An open steel tub full of drives and batteries needs a lid that sheds rain and snow and lifts off for service. Datum: ground under mid-machine, y forward. The tub is 644 mm wide over its nut heads and 1,142 mm long. Above z 283 both ends lean in by 20°. Foam on its side lips needs a deck underside at z 453. Each side has M10 nuts at (y, z) 0, 432; 525, 372; -514, 372; -514, 302; -550, 169.

On the deck stand a lamp mast (two M8, x ±47, y 475, 16 mm cable gland between) and a beacon (x ±44, y -401, 12 mm gland). The rear slope takes a 354 × 100 mm control plate centred 58 mm up it, bolted to a frame that is welded behind the slope, and a 22.3 mm stop button at 146 mm. A 148 × 110 mm hatch is bolted to the tub's rear wall, centred at z 174. A 48 mm actuator slot runs 111 mm up the front slope. Make 200 a year.

One folded sheet has no seams along its creases to leak, so deck, both slopes and rear face come from a single laser-cut blank of 2 mm S235. A moulded lid would need a tool that 200 a year can't repay.

Skirts lap over the tub, 36 mm deep along the deck, 42 mm wide down the front slope and the rear face, and up to about 85 mm beside the rear slope, so water runs off outside the foam. They are bent first, then the three creases. Reliefs at the bend ends and open mitres keep the skirts from colliding.

Inside, the skirts are 646 mm apart, 1 mm clear of the nut heads on each side. The bolts draw them in. Their holes are 12 mm, which lets ten M10 bolts find their nuts on a folded part.

The control plate's opening is 1 mm larger all round. The hatch opening and the actuator slot run out at the lower edges, so the cover drops on from above.

The part in build123d (millimetres):

```python
"""Cover."""

import math
from build123d import *

HULL_W, NOSE_Y, DECK_Z, CREASE_Z, APRON_Z, SLOPE = 650, 575, 455, 283, 114, 20
COVER_T, COVER_R, RELIEF = 2, 2, 2
SKIRT, CHEEK, REAR_CHEEK_Y = 36, 42, -490
COVER_BOLTS = [(0, 432), (525, 372), (-514, 372), (-514, 302), (-550, 169)]  # y, z
HATCH_W = 148
HATCH_H = 110
HATCH_Z = 174
PANEL_W = 354
PANEL_H = 100
PANEL_UP = 58
PANEL_R = 10
STOP_AT = (0, 146)
SWITCH_HOLE = 22.3
NOSE_SLOT = 48
NOSE_SLOT_ENDS = (30, 111)
MAST_Y = 475
MAST_BOLT_X = 47
BEACON_Y = -401
STRAP_BOLT_X = 44
GLAND_HOLE = 12.2
MAST_GLAND_HOLE = 16.2
CLEAR = {3: 3.2, 4: 4.5, 6: 6.6, 8: 9, 10: 11}  # ISO 273 clearance holes
SIDES = (-1, 1)


def sin(angle):
    return math.sin(math.radians(angle))


def cos(angle):
    return math.cos(math.radians(angle))


def slope_y(z, inset=0):
    """How far a slope lies from the middle at height z, inset from the cover's outside."""
    return NOSE_Y - (z - CREASE_Z) * sin(SLOPE) / cos(SLOPE) - inset / cos(SLOPE)


def beside(points, gap):
    """The open line that runs gap to the left of the given one."""
    ways = [(Vector(b) - Vector(a)).normalized().rotate(Axis.Z, 90) for a, b in zip(points, points[1:])]
    return [Vector(p) + (a + b) * (gap / (1 + a.dot(b))) for p, a, b in zip(points, ways[:1] + ways, ways + ways[-1:])]


def folded(points, thick, radius, plane):
    """Section of a folded sheet: points run along one face, the metal lies to their left, radius is inside each bend."""
    face, back = [Vector(p) for p in points], beside(points, thick)
    with BuildSketch(plane) as section:
        Polygon(*reversed(back), *face, align=None)
        for a, b, c, other in zip(face, face[1:], face[2:], back[1:]):
            outer, inner = (b, other) if (b - a).cross(c - b).Z > 0 else (other, b)
            fillet(section.vertices().sort_by_distance(outer)[0], radius + thick)
            fillet(section.vertices().sort_by_distance(inner)[0], radius)
    return section.sketch


REAR_SLOPE = Plane((0, -NOSE_Y, CREASE_Z), (1, 0, 0), (0, -cos(SLOPE), sin(SLOPE)))
FRONT_SLOPE = Plane((0, NOSE_Y, CREASE_Z), (-1, 0, 0), (0, cos(SLOPE), sin(SLOPE)))

line = [(slope_y(CREASE_Z), CREASE_Z), (slope_y(DECK_Z), DECK_Z), (-slope_y(DECK_Z), DECK_Z), (-NOSE_Y, CREASE_Z), (-NOSE_Y, APRON_Z)]
round_r, skirt_z = COVER_R + COVER_T, DECK_Z - SKIRT
flat_x, roots = HULL_W / 2 - round_r, beside(line, round_r)
front, rear, knee = Vector(slope_y(skirt_z, CHEEK), skirt_z), Vector(REAR_CHEEK_Y, skirt_z), Vector(CHEEK - NOSE_Y, CREASE_Z - 7)
gap = 0.5  # the skirts meet in open mitres
free_edges = [[front - Vector(0, gap), beside(line, CHEEK)[0]], [rear + Vector(gap, 0), front - Vector(gap, 0)],
              [knee + Vector(0, gap), Vector(REAR_CHEEK_Y, knee.Y + gap), rear], [Vector(knee.X, APRON_Z), knee]]
with BuildPart() as cover:
    extrude(folded(line, COVER_T, COVER_R, Plane.YZ), flat_x, both=True)
    for k, edge in enumerate(free_edges):
        way = (roots[k + 1] - roots[k]).normalized()
        a, b = roots[k] + way * RELIEF * (k > 0), roots[k + 1] - way * RELIEF * (k < 3)
        along, out = Vector(0, way.X, way.Y), Vector(0, way.Y, -way.X)
        for side in SIDES:
            with BuildSketch(Plane((side * flat_x, a.X, a.Y), (side, 0, 0), Vector(side, 0, 0).cross(out))):
                Circle(round_r)
                Circle(COVER_R, mode=Mode.SUBTRACT)
                Rectangle(round_r, round_r, align=Align.MIN, mode=Mode.INTERSECT)
            extrude(amount=(b - a).length, dir=along)
            with BuildSketch(Plane.YZ.offset(side * (HULL_W - COVER_T) / 2)):
                Polygon(a, b, *edge, align=None)
            extrude(amount=COVER_T / 2, both=True)
    with BuildSketch(Plane.YZ):
        with Locations(*COVER_BOLTS):
            Circle(CLEAR[10] / 2 + 0.5)
    extrude(amount=HULL_W, both=True, mode=Mode.SUBTRACT)
    with BuildSketch(Plane.XY.offset(DECK_Z)):
        with Locations(*[(side * x, y) for side in SIDES for x, y in ((MAST_BOLT_X, MAST_Y), (STRAP_BOLT_X, BEACON_Y))]):
            Circle(CLEAR[8] / 2)
        for y, hole in ((MAST_Y, MAST_GLAND_HOLE), (BEACON_Y, GLAND_HOLE)):
            with Locations((0, y)):
                Circle(hole / 2)
    extrude(amount=-COVER_T, mode=Mode.SUBTRACT)
    with BuildSketch(REAR_SLOPE):
        with Locations((0, PANEL_UP)):
            RectangleRounded(PANEL_W + 2, PANEL_H + 2, PANEL_R + 1)
        with Locations(STOP_AT):
            Circle(SWITCH_HOLE / 2)
    extrude(amount=-COVER_T, mode=Mode.SUBTRACT)
    with BuildSketch(Plane.XZ.offset(NOSE_Y)):
        with Locations((0, HATCH_Z - 10)):
            RectangleRounded(HATCH_W + 4, HATCH_H + 24, PANEL_R)
    extrude(amount=-COVER_T, mode=Mode.SUBTRACT)
    with BuildSketch(FRONT_SLOPE):  # notch for the actuator
        SlotOverall(2 * NOSE_SLOT_ENDS[1], NOSE_SLOT, rotation=90)
    extrude(amount=-COVER_T, mode=Mode.SUBTRACT)

result = cover.part
```
